Two joints of a robot arm are driven by identical servo motors, each through a gear on its shaft. Design that gear.

- Shaft: 22 mm k5, 20 mm of seat, 6 mm parallel key that stands 3 mm proud of the shaft. An M8 thread in its end takes a screw and a 28 mm washer.
- Mating gears: module 2, 20° pressure angle, 20 mm wide. One has 31 teeth at 55 mm centre distance, the other 55 teeth at 79 mm.
- The motor goes in with the gear already on, through a 56 mm bore.
- Torque 7 N m continuous, 20 N m peak, both ways; up to 4,500 rpm.
- The motor's bearings must not take any fitting force.
- Runs in oil.
- Needed: 2,000 a year.

Both centre distances lead to 24 teeth of module 2. The tip diameter is then 52 mm, which passes the 56 mm bore with 2 mm to spare all round.

Peak torque puts 20 / 0.024 = 833 N on the teeth. Over 20 mm of width that is about 61 MPa at the root, so the full width is there for wear. The gear is hobbed from 16MnCr5 and case-hardened: hard flanks on a tough core. Each tooth is 0.08 mm thinner than nominal, which leaves room for hardening distortion.

It is a plain disc without a hub, as long as the shaft's seat, so the end washer clamps it directly. The 22 mm bore is a light press on the k5 shaft. The end thread draws the gear on, and the force stays within the shaft. Over the keyway 7.3 mm of metal remains below the tooth roots.

The part in CadQuery (millimetres):

```python
"""Main pinion."""

import math
import cadquery as cq

LEAD_IN = 0.5
MODULE, TEETH, WIDTH, BORE, KEY = 2, 24, 20, 22, 6
BACKLASH = 0.04  # modules, off each gear; the shop has no gear grinder, so the hardened flanks are superfinished in a vibratory bowl


def polar(radius, degrees):
    return radius * math.cos(math.radians(degrees)), radius * math.sin(math.radians(degrees))


def tooth_angle(module, teeth, r, backlash=BACKLASH):
    """Half the angle that a 20 degree involute tooth fills at radius r."""
    pitch = module * teeth / 2
    involute = lambda radius: math.tan(a := math.acos(min(pitch * math.cos(math.radians(20)) / radius, 1))) - a
    return math.degrees((math.pi / 2 - backlash) * module / 2 / pitch + involute(pitch) - involute(r))


def teeth_sketch(module, teeth):
    pitch = module * teeth / 2
    tip, root = pitch + module, pitch - 1.25 * module
    foot = max(pitch * math.cos(math.radians(20)), root + 0.3 * module)
    middle = (foot + tip) / 2
    half = lambda r: tooth_angle(module, teeth, r)
    heel, step = half(foot) + math.degrees(0.16 * module / root), 360 / teeth
    sketch = cq.Workplane("XY").moveTo(*polar(root, -heel))
    for a in (step * k for k in range(teeth)):
        sketch = (
            sketch.lineTo(*polar(foot, a - half(foot)))
            .threePointArc(polar(middle, a - half(middle)), polar(tip, a - half(tip)))
            .threePointArc(polar(tip, a), polar(tip, a + half(tip)))
            .threePointArc(polar(middle, a + half(middle)), polar(foot, a + half(foot)))
            .lineTo(*polar(root, a + heel))
        )
        if a < step * (teeth - 1):
            sketch = sketch.lineTo(*polar(root, a + step - heel))
    return sketch.close()


def key_tall(key):
    """DIN 6885: square up to 6 wide, then 8 x 7 and 10 x 8."""
    return min(key, key / 2 + 3)


def key_height(bore, key):
    return bore / 2 + key_tall(key) - key / 2 + 0.2


bore = (
    cq.Workplane("XZ")
    .polyline([
        (0, 0),
        (BORE / 2 + LEAD_IN, 0),
        (BORE / 2, LEAD_IN),
        (BORE / 2, WIDTH - LEAD_IN),
        (BORE / 2 + LEAD_IN, WIDTH),
        (0, WIDTH),
    ])
    .close()
    .revolve(360, (0, 0), (0, 1))
)
keyway = cq.Workplane("XY").box(key_height(BORE, KEY), KEY, WIDTH, centered=(False, True, False))

result = teeth_sketch(MODULE, TEETH).extrude(WIDTH).cut(bore).cut(keyway)
```
